This piece carries one end of the catch on a pigeon trap's lid and keeps the lid from sliding sideways on its hinge.

Datum is the catch's axis, with x toward the hinge. The catch is a 2.5 mm round bar with bent ends, laid in from the side. Seven lid wires, 2.2 mm thick, cross on top of your piece and are welded to it at x = 15, 35, 85, 135, 185, 235 and 285 mm. Their axes are 0.6 mm below the catch's, and each weld sinks 0.3 mm. The last is the hinge pin, where a 2.2 mm wide hinge eye stands beside you, 3.5 mm away axis to axis. Three guard wires, also 2.2 mm thick, cross underneath your piece and are welded to it at x = 10, 20 and 30 mm; these welds sink 0.3 mm too.

At x = 0 the catch presses you down with up to 22 N on a fixed roof wire, its top 3.6 mm below the axis. Birds push up with 10 N anywhere. Outdoor use; 16,000 a year.

Bearing and guide come from one 2.2 mm galvanised S355 wire, formed on a wire former and welded into the lid.

Its axis lies 2.5 mm below the catch's, so a curl of 2.5 mm centreline radius rises straight from the wire's end. The bore is 2.8 mm, 0.3 mm more than the catch. The catch presses down on the bottom of the eye, which is the wire itself, backed by the roof wire, so the curl need not resist that force. It only keeps the catch from falling out: after 270 degrees the remaining gap is 1.4 mm. The eye is left open by the former and closed once the catch lies in it.

The straight part is 287 mm long, 2 mm past the hinge pin. Beside the hinge eye it leaves 1.3 mm, which limits how far the lid can slide. One eye taking a bird's full 10 N means 96 MPa at the first weld, a guard wire's, 10 mm away, and 143 MPa at the lid wire 15 mm away if the guard wires take none of it.

CAD program (CadQuery, mm):

```python
"""Guide wire. A lid wire that curls up at the origin, 2.5 below the catch's axis, into an eye for the catch. With a smaller turn: the open eye."""

from math import cos, radians, sin
import cadquery as cq

WIRE = 2.2
STUB = 2  # a wire's end past its last weld
HATCH_X, HATCH = 250, 300
LID_SETBACK = 15  # from the hatch's outer edge to the lid's edge wire, which is the hinge pin
EYE_R = 2.5
EYE_TURN = 270
BORDER_X, LATCH_X = HATCH_X + HATCH / 2, HATCH_X - HATCH / 2
HINGE_X = BORDER_X - LID_SETBACK
GUIDE_STRAIGHT = HINGE_X + STUB - LATCH_X
turn = EYE_TURN


def eye(angle):
    """The point of the eye's arc after a turn by the angle."""
    return -EYE_R * sin(radians(angle)), EYE_R * (1 - cos(radians(angle)))


path = (
    cq.Workplane("XZ")
    .moveTo(GUIDE_STRAIGHT, 0)
    .lineTo(0, 0)
    .threePointArc(eye(turn / 2), eye(turn))
)
if turn < EYE_TURN:
    path = path.polarLine(radians(EYE_TURN - turn) * EYE_R, 180 - turn)

wire = cq.Workplane("YZ", origin=(GUIDE_STRAIGHT, 0, 0)).circle(WIRE / 2).sweep(path)

result = wire
```
